At the end of a ball slider this cap lifts 3 mm balls out of the track and sends them back through a bore. Distances are out from the slider's centre plane, heights from the mounting face of the fixed base it runs in, 5 mm below the slider's underside, depths from the slider's end face.

- Track 11.8 out, return bore 3.3 mm wide and 6.6 out, both 9 high; slider speed 0.4 m/s.
- The fixed rail starts 12.1 out. Its arched track fits the balls and has a 1 mm wide groove reaching 13.95 out.
- A separate half spool, 2.86 x 5.06 and 1.4 deep, forms the inside of the turn.
- A 0.4 mm spring wire, 13.6 out, must be bent round the cap and hooked at 5.6 out.
- Slider end: 1.5 mm holes at 3.8 / 6.8 and 10 / 16.3 (out / height); M2 thread at 9.1 / 13.6.
- Clear of a 20 mm nut flange, 23 high, with a 6 mm wide lobe down to 7.5.
- Depth up to 10.
- 12,000 a year.

Balls rub along every wall here, so the cap is acetal, which slides well without much grease. Moulding gives the curved duct at no extra work.

The duct is 3.3 mm wide on a 2.6 mm radius, half the distance between track and bore. The body is 5.6 mm deep and leaves 1.35 mm of wall behind the turn. A pocket takes the half spool, so the turn can be moulded open and closed afterwards.

A round tongue, 2.7 mm across, runs in the rail's track and picks up the balls. It starts 1.5 mm from the slider. A 0.7 mm spine in the rail's groove carries the duct's wall to the far side of the balls.

Two 1.58 mm pegs press into the slider's 1.5 mm holes and line the duct up with track and bore; one screw holds the cap. On its back, a pad with a 0.5 mm slot guides the wire to a 1 mm hole for its hook.

The model, in CadQuery:

```python
"""Return cap A. Scoops the balls out of the track and turns them into the return bore; it meets the slider at y = 0"""

import cadquery as cq

DRAFT = 1  # degrees; the cap's outer walls take half of it
CORE_DRAFT = 2  # degrees, on cores
CLEAR = {2: 2.2, 2.5: 2.8, 3: 3.4, 4: 4.5}
BALL_D = 3
TRACK_X, TRACK_H = 11.8, 9  # the line of the balls' centres
TURN_R = 2.6
TURN_X = TRACK_X - TURN_R
RETURN_D = 3.3
RETURN_MOUTH = 0.2
WIRE_D, WIRE_GAP, WIRE_BEND_R = 0.4, 0.1, 0.6  # a spring wire keeps each row of balls in the slider
WIRE_X = TRACK_X + BALL_D / 2 + WIRE_GAP + WIRE_D / 2
SLIDER_W = 23
RETURN_CAP = [(2.6, 5.5), (SLIDER_W / 2, 5.5), (SLIDER_W / 2, 17.5), (9.7, 17.5), (3.9, 12.5), (3.9, 8.6), (2.6, 7.6)]
RETURN_CAP_R = 0.6
RETURN_CAP_T, SCOOP_D, SCOOP_START = 5.6, 2.7, 1.5  # the scoop's tongue runs in the rail's track
SPINE_W, SPINE_X = 0.7, WIRE_X - WIRE_D / 2  # its spine runs in the wire's groove, and carries the turn's wall out to the far side of the balls
RETURN_SCREW = (9.1, 13.6)
RETURN_PEGS, PEG_D, PEG_L, PEG_TIGHT = [(3.8, 6.8), (10, 16.3)], 1.5, 1.5, 0.08  # a cap's pegs are pressed into drilled holes
WIRE_Y = RETURN_CAP_T + WIRE_BEND_R  # the wire's legs, from the slider's ends
WIRE_PAD_XS, WIRE_PAD_W, WIRE_PAD_T, WIRE_SLOT = (8.6, 11.2), 2.2, 1, 0.5  # a slotted pad on each cap's back holds a leg
HOOK_X = 5.6
HOOK_HOLE = 1
HOOK_HOLE_DEPTH = 1.7
RETURN_CORES = [((6.1, 11.9), 1.8, 2.3), ((HOOK_X - (HOOK_HOLE - WIRE_D) / 2, TRACK_H), HOOK_HOLE, HOOK_HOLE_DEPTH)]  # in the cap's back: place, diameter, depth
INSERT_W = 2.8
INSERT_L = 5


def facing_front(y):
    return cq.Workplane("XZ", origin=(0, y, 0))


outline = cq.Sketch().polygon(RETURN_CAP + RETURN_CAP[:1]).vertices().fillet(RETURN_CAP_R)
cap = facing_front(RETURN_CAP_T).placeSketch(outline).extrude(RETURN_CAP_T, taper=DRAFT / 2)

# the scoop's tongue and spine
scoop_l = RETURN_CAP_T - SCOOP_START
tongue = facing_front(RETURN_CAP_T).moveTo(TRACK_X, TRACK_H).circle(SCOOP_D / 2).extrude(scoop_l)
spine = (
    facing_front(RETURN_CAP_T)
    .moveTo((TRACK_X + SPINE_X) / 2, TRACK_H)
    .rect(SPINE_X - TRACK_X, SPINE_W)
    .extrude(scoop_l)
)
cap = cap.union(tongue).union(spine)

# the balls' turn, and the return insert's pocket
turn = (
    cq.Workplane("XZ", origin=(TURN_X, 0, TRACK_H))
    .moveTo(0, -RETURN_D / 2)
    .lineTo(TURN_R, -RETURN_D / 2)
    .threePointArc((TURN_R + RETURN_D / 2, 0), (TURN_R, RETURN_D / 2))
    .lineTo(0, RETURN_D / 2)
    .close()
    .revolve(360, (0, 0, 0), (0, 1, 0))
)
insert_block = cq.Workplane("XY", origin=(TURN_X, 0, TRACK_H)).box(
    INSERT_W, INSERT_W / 2, INSERT_L, centered=(True, False, True)
)
cap = cap.cut(turn).cut(insert_block)

pegs = (
    facing_front(0)
    .pushPoints(RETURN_PEGS)
    .circle((PEG_D + PEG_TIGHT) / 2)
    .extrude(PEG_L)
    .faces("<Y")
    .edges()
    .chamfer(RETURN_MOUTH)
)
cap = cap.union(pegs)
cap = cap.copyWorkplane(facing_front(0)).pushPoints([RETURN_SCREW]).hole(CLEAR[2])

# the slotted pad for the wire
pad = cq.Workplane("XY", origin=(sum(WIRE_PAD_XS) / 2, RETURN_CAP_T, TRACK_H)).box(
    WIRE_PAD_XS[1] - WIRE_PAD_XS[0], WIRE_PAD_T, WIRE_PAD_W, centered=(True, False, True)
)
slot = cq.Workplane("XY", origin=(TURN_X, WIRE_Y - WIRE_D / 2, TRACK_H)).box(
    2 * TURN_R, WIRE_PAD_T, WIRE_SLOT, centered=(True, False, True)
)
cap = cap.union(pad).cut(slot)

for (x, h), d, depth in RETURN_CORES:
    cap = cap.cut(facing_front(RETURN_CAP_T).moveTo(x, h).circle(d / 2).extrude(depth, taper=CORE_DRAFT))

result = cap
```
